Please design the fixed lining for the middle of our robot's swing joint. The harness climbs through it while gears turn in oil around it, so no oil may reach the wires.

Heights are from the base's seat for the reducer, a face 6 mm below the rim round it. The base has a 100 mm bore, 19 mm deep, with a cored hole of about 93 mm below. The reducer's fixed hub sits on the same face. Its bore is 130 mm, with an inner lip of 102 mm bore from 4.2 to 14 mm up. From 80 to 233 mm a gear of 106 mm bore spins round your part. A 100 x 120 x 12 shaft seal in the turning frame sits from 235 to 247 mm and runs on your part, ±170 degrees at up to 100 degrees a second. The frame comes down over it from above. Above the seal is an open cable room.

Leave the wires at least 80 mm clear, and remember that they bend in at the foot. 600 a year.

The seal fixes the outside at 100 mm, which passes the hub lip with 1 mm all round and the spinning gear with 3 mm. An 86 mm bore leaves a 7 mm wall and more than the 80 mm asked for.

I turn it from thick-walled C45 steel tube, which wastes far less than solid bar, though the collar still costs about 40% of the metal, and zinc plate it all but the seal's track. That track needs at least 45 HRC, and mild steel has only about 120 HB under soft zinc, so it would wear and let oil through to the wires. From 230 to 255 mm up the C45 is therefore induction hardened to at least 45 HRC, masked from the zinc and, last of all, plunge ground to Ra 0.2 to 0.8. The foot is 0.08 mm oversize for a press fit in the base. A groove there takes an O-ring, because a press fit alone is no oil seal.

A collar 108 mm across and 4 mm thick lands on the base's face and sets the height. The hub lip sits 0.2 mm above it, so the tube cannot climb out.

The top stands 263 mm up, 16 mm past the seal. Its last 8 mm taper at 20 degrees, so the seal's lip slides on without folding as the frame comes down. The bore flares to 95 mm at the foot, where the wires bend in. Its top edge is rounded to 2 mm, because the wires can rub there as the frame turns, and a square edge would chafe them.

CAD program (CadQuery, mm):

```python
"""Cable tube, upright. z = 0 is the floor; the base's face from which the brief counts heights lies at z = 115 (BASE_SEAT)."""

import math
import cadquery as cq

LEAD_IN = 1
GROOVE_DEPTH = 2.4
GROOVE_WIDTH = 4
TUBE_SEAL_BORE = 100
BASE_SEAT = 115
COLLAR_BORE, COLLAR_OUTSIDE, COLLAR_WIDTH = 86, 108, 4
TUBE_SEAT, TUBE_TOP = 97, 378
TUBE_GROOVE_Z = 107
RAMP_LENGTH = 8  # a 20 degree ramp for the seal's lip
MOUTH_ROUNDING = 2

bore_r = COLLAR_BORE / 2
collar_r = COLLAR_OUTSIDE / 2
seal_r = TUBE_SEAL_BORE / 2
seat_r = (TUBE_SEAL_BORE + 0.08) / 2
ramp_r = seal_r - RAMP_LENGTH * math.tan(math.radians(20))

# C45. The seal's track, from z = 345 to 370, is induction hardened to at least 45 HRC, kept free of zinc and plunge ground to Ra 0.2 to 0.8
tube = (
    cq.Workplane("XZ")
    .moveTo(bore_r, TUBE_SEAT + 12)
    .lineTo(bore_r + 2.5, TUBE_SEAT + 3)
    .lineTo(bore_r + 4.5, TUBE_SEAT)
    .lineTo(seat_r - LEAD_IN, TUBE_SEAT)
    .lineTo(seat_r, TUBE_SEAT + LEAD_IN)
    .lineTo(seat_r, BASE_SEAT)
    .lineTo(collar_r, BASE_SEAT)
    .lineTo(collar_r, BASE_SEAT + COLLAR_WIDTH)
    .lineTo(seal_r, BASE_SEAT + COLLAR_WIDTH)
    .lineTo(seal_r, TUBE_TOP - RAMP_LENGTH)
    .lineTo(ramp_r, TUBE_TOP)
    .lineTo(bore_r + MOUTH_ROUNDING, TUBE_TOP)
    .tangentArcPoint((bore_r, TUBE_TOP - MOUTH_ROUNDING), relative=False)  # rounded where the wires rub
    .close()
    .revolve(360, (0, 0, 0), (0, 1, 0))
)

# the O-ring's groove
groove = (
    cq.Workplane("XY", origin=(0, 0, TUBE_GROOVE_Z - GROOVE_WIDTH / 2))
    .circle(seal_r + 0.5)
    .circle(seal_r - GROOVE_DEPTH)
    .extrude(GROOVE_WIDTH)
)

result = tube.cut(groove)
```
